On a robot's vacuum head one suction hose feeds two valves. This part joins them and carries their weight.

Datum: the side of the head's carrier plate that faces the robot, at the centre of its four holes.

- Carrier plate: 12 mm thick, 9 mm holes on an 80 mm square, M8 × 25 screws from the other side.
- Hose connector: a spigot 56.09 mm across and 20 mm long, pressed into a 56 mm bore from the side away from the plate.
- Valves: two, 1.3 kg each, with G1 male threads 16 mm long. Their bodies are 64 mm across, each with a coil that reaches 82 mm from the thread's axis on one side, and must clear the plate; they should point away from each other so that their hoses leave freely.
- Vacuum 0.4 bar; flow to both valves at once with little loss.
- Swung about all day, in cardboard dust.
- 1,500 a year, with no money for a casting pattern.

Without a pattern, the simplest body is a length of square bar. A 110 mm bar in 6061-T6, sawn to 90 mm, already has the flat faces that plate, valves and hose connector need. Only boring and tapping remain.

One bore, 56 mm across and 66 mm deep, takes the spigot in its first 20 mm and serves as the chamber beyond. The two G1 ports enter it from opposite sides, 44 mm from the plate. There the valve bodies clear the plate by 12 mm, and the ports open 9 mm past the end of the spigot, so it doesn't cover them. The coils point away from the plate. They reach too far to turn past it, so the valves are screwed in before the block goes on the plate. Each port has 27 mm of wall for a 16 mm thread.

The chamber's section of 2,460 mm² is larger than both ports together, about 1,500 mm², so it doesn't throttle them.

Between chamber and plate 24 mm stay solid. Four M8 threads, 20 mm deep, stand in the corners, well outside bore and ports. The block is tumbled to take off the saw's edges, and painted.

The part in build123d (millimetres):

```python
"""Manifold."""

import math
from collections import namedtuple
from build123d import *

SUB = Mode.SUBTRACT
CENTRE = [(0, 0)]


def polar(r, angle, centre=(0, 0)):
    return centre[0] + r * math.cos(math.radians(angle)), centre[1] + r * math.sin(math.radians(angle))


def grid(us, vs, centre=(0, 0)):
    return [(centre[0] + u, centre[1] + v) for u in us for v in vs]


def grown(outline, by):
    return [(u, v, r + by) for u, v, r in outline]


def point(way, level, spot=(0, 0)):
    u, v = spot
    return Vector({"X": (level, u, v), "Y": (u, level, v), "Z": (u, v, level)}[way[-1]])


def normal(way):
    return point(way, -1 if way[0] == "-" else 1)


def at(way, level, spot=(0, 0), turn=0):
    """A place on a face, with z pointing out of it."""
    return Location(Plane(point(way, level, spot), x_dir=point(way, 0, (1, 0)), z_dir=normal(way))) * Rot(0, 0, turn)


def arcs(outline):
    """Start, middle and end of the arc at each corner of an outline."""
    leave = [math.degrees(math.atan2(b[1] - a[1], b[0] - a[0]) - math.acos((a[2] - b[2]) / math.dist(a[:2], b[:2])))
             for a, b in zip(outline, outline[1:] + outline[:1])]
    out = []
    for (u, v, r), first, last in zip(outline, leave[-1:] + leave, leave):
        sweep = (last - first) % 360 if r > 0 else -((first - last) % 360)
        out.append([polar(r, first + sweep * f, (u, v)) for f in (0, 0.5, 1)])
    return out


def edges_of(way, level, outline):
    if len(outline) == 1:
        return [Edge.make_circle(outline[0][2], Plane(at(way[-1], level, outline[0][:2])))]
    bends = [[point(way, level, spot) for spot in arc] for arc in arcs(outline)]
    return [e for a, b in zip(bends, bends[1:] + bends[:1]) for e in (Edge.make_three_point_arc(*a), Edge.make_line(a[2], b[0]))]


Cut = namedtuple("Cut", "kind way level spots d depth")
LEAD_IN = 0.8
G_EIGHTH, G_QUARTER, G_HALF, G_ONE = 9.73, 13.16, 20.96, 33.25  # ISO 228 pipe threads
PITCH = {3: 0.5, 4: 0.7, 5: 0.8, 6: 1, 8: 1.25, 10: 1.5, 12: 1.75, 16: 2, 20: 1.5, 36: 2, 60: 2, G_EIGHTH: 0.907, G_QUARTER: 1.337, G_HALF: 1.814, G_ONE: 2.309}


def tap_drill(d):
    return round(d - PITCH[d] + 0.001, 1)


MANIFOLD_SIDE = 110
MANIFOLD_HIGH = 90
MANIFOLD_SPOTS = grid((-40, 40), (-40, 40))
VALVE_Z = -44
MANIFOLD_CUTS = {
    "hose socket": Cut("bore", "-Z", -MANIFOLD_HIGH, CENTRE, 56, 66),
    "screws": Cut("tap", "+Z", 0, MANIFOLD_SPOTS, 8, 20),
    "left valve port": Cut("tap", "+Y", MANIFOLD_SIDE / 2, [(0, VALVE_Z)], G_ONE, 38),
    "right valve port": Cut("tap", "-Y", -MANIFOLD_SIDE / 2, [(0, VALVE_Z)], G_ONE, 38),
}


def sketch(way, level, outline):
    return Face(Wire(edges_of(way, level, outline)))


def polygon(points, radii=None):
    face = Face(Wire.make_polygon(points))
    for spot, r in zip(points, radii or []):
        if r:
            face = face.fillet_2d(r, [face.vertices().sort_by_distance(spot)[0]])
    return face


def cutters(cut):
    """What a cut takes away."""
    if cut.kind in ("face", "pocket"):
        return [Solid.extrude(sketch(cut.way, cut.level, cut.spots), normal(cut.way) * (cut.depth + 1))]
    if cut.kind == "cord":
        outer, inner = (sketch(cut.way, cut.level, grown(cut.spots, side * cut.d / 2)) for side in (1, -1))
        return [Solid.extrude((outer - inner).face(), -normal(cut.way) * cut.depth)]
    if cut.kind == "ring":
        return [at(cut.way, cut.level) * (Solid.make_cylinder(outer, cut.depth + 1) - Solid.make_cylinder(inner, cut.depth + 1)) for inner, outer in cut.spots]
    r, deep = cut.d / 2, cut.depth
    if cut.kind == "stub":
        profile = [(r, 0), (r + 20.3, 0), (r + 20.3, deep), (r - LEAD_IN, deep), (r, deep - LEAD_IN)]
    elif cut.kind == "tap":
        core, drilled = tap_drill(cut.d) / 2, deep + 2 * PITCH[cut.d]
        profile = [(0, 0), (r, 0), (r, -deep), (core, -deep), (core, -drilled), (0, -drilled)]
    elif cut.kind == "bore":
        profile = [(0, 0), (r + LEAD_IN, 0), (r, -LEAD_IN), (r, -deep), (0, -deep)]
    elif cut.kind == "back":
        profile = [(0, -1), (r + LEAD_IN + 1, -1), (r - 1, LEAD_IN + 1), (0, LEAD_IN + 1)]
    else:
        end = deep if cut.kind == "spot" else -deep
        profile = [(0, 0), (r, 0), (r, end), (0, end)]
    cutter = Solid.revolve(polygon([(x, 0, z) for x, z in profile]), 360, Axis.Z)
    return [at(cut.way, cut.level, spot) * cutter for spot in cut.spots]


def machine(cuts, place=Location()):
    """Faces first, then seats and bores, then holes."""
    for kinds in (("face", "pocket", "ring"), ("spot", "stub", "bore"), ("back", "groove", "cord", "ream", "tap"), ("drill",)):
        if tools := [place * tool for cut in cuts.values() if cut.kind in kinds for tool in cutters(cut)]:
            add(tools, mode=SUB)


with BuildPart() as manifold:
    Box(MANIFOLD_SIDE, MANIFOLD_SIDE, MANIFOLD_HIGH, align=(Align.CENTER, Align.CENTER, Align.MAX))
    machine(MANIFOLD_CUTS)

result = manifold.part
```
